Two compressed-air modules butt together port to port, and a clamp in front and one behind pull them shut. Please design the rear clamp, 8,000 a year.

Distances are from the port axis. Each module has an ear at the joint, 22 mm high, from 17.5 to 22 mm behind the axis. Side by side, the two ears measure 10.4 mm across at the base and 5.2 mm at the tip, with flanks at 30°. Two M6 screws arrive from the front, 22 mm above and below the axis, and end 35 mm behind it. At 1.5 Nm each pulls about 1.25 kN.

Air at 20 bar parts the modules with 1.7 kN, half of it on this clamp. The slot for it is 17 mm wide, narrowing to 16.6 mm beside the ears. The modules' top and bottom plates reach 25 mm back and must not stop the clamp drawing up. Expect oil, 80 °C and spanner knocks.

The clamp turns the pull of two screws into a force that closes the joint. A notch with 30° flanks straddles both ears. With friction of 0.15, 2.5 kN of screw pull gives 2.5/(2·tan 38.5°) = 1.6 kN of clamping, against 0.86 kN from the air.

Only the flanks may touch. The notch is therefore 0.8 mm deeper than the ear tips, and the strip's inner face stands 0.8 mm off the plates. The notch's root corners are rounded to 0.8 mm, because the jaws bend there.

It is a zinc die casting, 16.2 mm wide, which leaves 0.4 mm each side in the slot. Three small pockets core out the thick middle, and the ribs between them tie the jaws together. The screw holes are cast undersize, then drilled and tapped M6 through the full 9.2 mm of the strip.

CAD program (CadQuery, mm):

```python
"""Rear connector."""

from math import radians, tan
import cadquery as cq

HALF = 35
TOP = 29
NOTCH_Y = 25
EAR_Y = 22
EAR_Z = 11
EAR_TIP = 2.6
WEDGE = 30
TIE_Z, CONNECTOR_BACK = 22, -NOTCH_Y - 0.8  # connector screws; the strips stay off the bodies, so that their wedges draw up


def rounded(w, h, r):
    """A rectangle with round corners."""
    return cq.Sketch().rect(w, h).vertices().fillet(r)


def ear(y):
    """Thickness of a port pad's ear, at y from the port axis."""
    return EAR_TIP + (EAR_Y - y) * tan(radians(WEDGE))


back, root = CONNECTOR_BACK, -EAR_Y - 0.8

strip = (
    cq.Workplane("XZ", origin=(0, back, 0))
    .placeSketch(rounded(16.2, 2 * TOP + 0.4, 1))
    .extrude(HALF + back, taper=1)
)

# short jaws with round roots
jaws = (
    cq.Workplane("ZX", origin=(0, back, 0))
    .rect(2 * EAR_Z + 4, 15.8)
    .extrude(-back - 18.3, taper=1.5)
)
notch = (
    cq.Workplane("XY", origin=(0, 0, -EAR_Z - 3))
    .polyline([(ear(18), -18), (ear(-root), root), (-ear(-root), root), (-ear(18), -18)])
    .close()
    .extrude(2 * (EAR_Z + 3))
    .edges("|Z")
    .edges("<Y")
    .fillet(0.8)
)
strip = strip.union(jaws).cut(notch)

# cored; the ribs between tie the jaws
cores = (
    cq.Workplane("XZ", origin=(0, root, 0))
    .pushPoints([(0, -7.5), (0, 0), (0, 7.5)])
    .placeSketch(rounded(3.4, 2.8, 1))
    .extrude(9, taper=2)
)
end_cores = (
    cq.Workplane("XZ", origin=(0, back, 0))
    .pushPoints([(0, -15), (0, 15)])
    .placeSketch(rounded(5.2, 3, 1))
    .extrude(6, taper=2.5)
)
strip = strip.cut(cores).cut(end_cores)

# tapped holes for the connector screws
tie_holes = (
    cq.Workplane("XZ")
    .pushPoints([(0, -TIE_Z), (0, TIE_Z)])
    .circle(6 / 2)
    .extrude(HALF + 1)
)

result = strip.cut(tie_holes)
```
